Please design the lid of the fireplace's sheet-metal cabinet. Measure from the front panel's outer face, the centreline and the cabinet's underside.

- The sides' outer faces are 456.5 mm either side at the front and taper in 10 degrees each. Their upper edges are at 944.
- The back's outer face is 579 behind the front.
- The front panel has a shelf at 945, 36 deep, for the lid to lie on. Two 25 mm tabs at 430 either side lap over the lid.
- A 159 mm flue pipe passes through, 373 back. Keep at least 10 mm of air round it.
- Two 203 mm hot-air ducts start 260 either side, 264 back. Both openings stay closed until the installer opens them with hand tools.

Air inside reaches about 130 C. The lid carries only two light distance brackets. Their ST4.2 tapping screws come down 196 and 318 either side, 29 and 106 back; those of the tabs are 12 back. We need 1,000 a year.

The lid has to close a tapering box and offer three openings, with almost no load. Galvanised DX51D, 1 mm thick, cut and folded, is enough and needs no paint.

Rims 25 mm deep fold down over the outside of both sides and the back, so the screws go in from outside. The front edge stays flat and lies on the panel's shelf. Fourteen 4.6 mm holes clear the screws that hold the lid. Ten 3.2 mm pilot holes take those of the tabs and brackets.

The flue hole is 192 mm, which leaves (192 - 159) / 2 = 16.5 mm of air all round.

Each duct opening is a 203 mm disc inside a 2.5 mm slit, held by three bridges 3 mm wide. The slit widens beside each bridge, so snips can reach it. With the disc out, the duct enters with 2.5 mm to spare all round.

The model, in FreeCAD:

```python
"""Top."""

import math

import FreeCAD as App
import Part
from FreeCAD import Vector


def sin(degrees):
    return math.sin(math.radians(degrees))


def cos(degrees):
    return math.cos(math.radians(degrees))


def tan(degrees):
    return math.tan(math.radians(degrees))


HEIGHT, DEPTH, HALF, TAPER = 946, 580, 456.5, 10  # HALF: to the outside of a side, at the front
SKIN, PANEL, RIM = 1, 1.5, 25
TOP_RIM = (10, 585)
FLUE_Y, FLUE_HOLE = 373, 192
OUTLET_X, OUTLET_Y, OUTLET_D = 260, 264, 203  # for 8 in hot-air duct: both are opened and ducted to the room before firing
SLIT, BRIDGE = 2.5, 3
PILOT = 3.2
CLEAR = 4.6
TAB_X = 430
VEE_SCREW = 61
TOP_VEE_X = 257
TOP_VEE_Y = 75
TOP_VEE_SCREWS = (-46, 31)
HANDS = (1, -1)


def half(y, out=0):
    """Half the jacket's width at y, so far outside its sides."""
    return HALF - y * tan(TAPER) + out / cos(TAPER)


def on_side(hand, s, z, out=0):
    """A tapering side: x runs rearward along it, z points outward."""
    return App.Placement(
        Vector(hand * (HALF - s * sin(TAPER) + out * cos(TAPER)), s * cos(TAPER) + out * sin(TAPER), z),
        App.Rotation(
            Vector(-hand * sin(TAPER), cos(TAPER), 0),
            Vector(0, 0, hand),
            Vector(hand * cos(TAPER), sin(TAPER), 0),
            "ZXY",
        ),
    )


RIM_Z = 14
TOP_SIDE_SCREWS = [(32 + 174 * i, 0) for i in range(4)]
TOP_BACK_SCREWS = [(x, 0) for x in (-300, 0, 300)]
TOP_FRONT_SCREWS = [(x, 27) for x in (-395, 0, 395)]
TAB_SCREWS = [(h * TAB_X, 12) for h in HANDS]
TOP_STANDOFF_SCREWS = [
    (h * TOP_VEE_X + k * VEE_SCREW, TOP_VEE_Y + y) for h in HANDS for k in HANDS for y in TOP_VEE_SCREWS
]


def flange(a, b, height, t):
    """Edge flange, turned down, with its outer corner from a to b."""
    along = b - a
    inward = Vector(0, 0, -1).cross(along).normalize()
    bend = 2 * t  # outer radius; the inner one is t
    outer, inner = bend - bend * cos(45), bend - t * cos(45)

    def at(x, drop):
        return a + inward * x + Vector(0, 0, -drop)

    profile = Part.Wire([
        Part.LineSegment(at(0, height), at(0, bend)).toShape(),
        Part.Arc(at(0, bend), at(outer, outer), at(bend, 0)).toShape(),
        Part.LineSegment(at(bend, 0), at(bend + 2 * t, 0)).toShape(),
        Part.LineSegment(at(bend + 2 * t, 0), at(bend + 2 * t, t)).toShape(),
        Part.LineSegment(at(bend + 2 * t, t), at(bend, t)).toShape(),
        Part.Arc(at(bend, t), at(inner, inner), at(t, bend)).toShape(),
        Part.LineSegment(at(t, bend), at(t, height)).toShape(),
        Part.LineSegment(at(t, height), at(0, height)).toShape(),
    ])
    return Part.Face(profile).extrude(along)


def holes(plane, points, d, depth=6):
    return [
        Part.makeCylinder(d / 2, depth, Vector(x, y, -depth)).transformed(plane.toMatrix())
        for x, y in points
    ]


def knockout(x, y, d):
    """Round blank that hangs by three bridges, for the installer to snip."""

    def bars(length, width):
        bar = Part.makeBox(length, width, 4 * SKIN, Vector((d - length) / 2, -width / 2, 0))
        return [bar.rotated(Vector(0, 0, 0), Vector(0, 0, 1), angle) for angle in (0, 120, 240)]

    slits = Part.makeCylinder(d / 2 + SLIT, 4 * SKIN).fuse(bars(5 * SLIT, BRIDGE + 2 * SLIT))
    slits = slits.cut([Part.makeCylinder(d / 2, 4 * SKIN)] + bars(6 * SLIT, BRIDGE))
    slits = slits.rotated(Vector(0, 0, 0), Vector(0, 0, 1), 90)
    return slits.translated(Vector(x, y, HEIGHT - 2 * SKIN))


front, rear = 2 * PANEL, DEPTH - 2 * SKIN
outline = Part.makePolygon([
    Vector(half(front, -SKIN), front, HEIGHT),
    Vector(half(rear, -SKIN), rear, HEIGHT),
    Vector(-half(rear, -SKIN), rear, HEIGHT),
    Vector(-half(front, -SKIN), front, HEIGHT),
    Vector(half(front, -SKIN), front, HEIGHT),
])
top = Part.Face(outline).extrude(Vector(0, 0, -SKIN))

side_rim = flange(*[on_side(1, s, HEIGHT, SKIN).Base for s in reversed(TOP_RIM)], RIM, SKIN)
back_rim = flange(Vector(4 - half(DEPTH), DEPTH, HEIGHT), Vector(half(DEPTH) - 4, DEPTH, HEIGHT), RIM, SKIN)
top = top.multiFuse([side_rim, side_rim.mirror(Vector(0, 0, 0), Vector(1, 0, 0)), back_rim]).removeSplitter()

plate = App.Placement(Vector(0, 0, HEIGHT), App.Rotation())
back = App.Placement(Vector(0, DEPTH, HEIGHT - RIM_Z), App.Rotation(Vector(1, 0, 0), -90))

top = top.cut(holes(plate, [(0, FLUE_Y)], FLUE_HOLE))
for h in HANDS:
    top = top.cut(knockout(h * OUTLET_X, OUTLET_Y, OUTLET_D))
    top = top.cut(holes(on_side(h, 0, HEIGHT - RIM_Z, SKIN), TOP_SIDE_SCREWS, CLEAR))
top = top.cut(holes(back, TOP_BACK_SCREWS, CLEAR))
top = top.cut(holes(plate, TOP_FRONT_SCREWS, CLEAR))
top = top.cut(holes(plate, TOP_STANDOFF_SCREWS + TAB_SCREWS, PILOT))

result = top
Part.show(result)
```
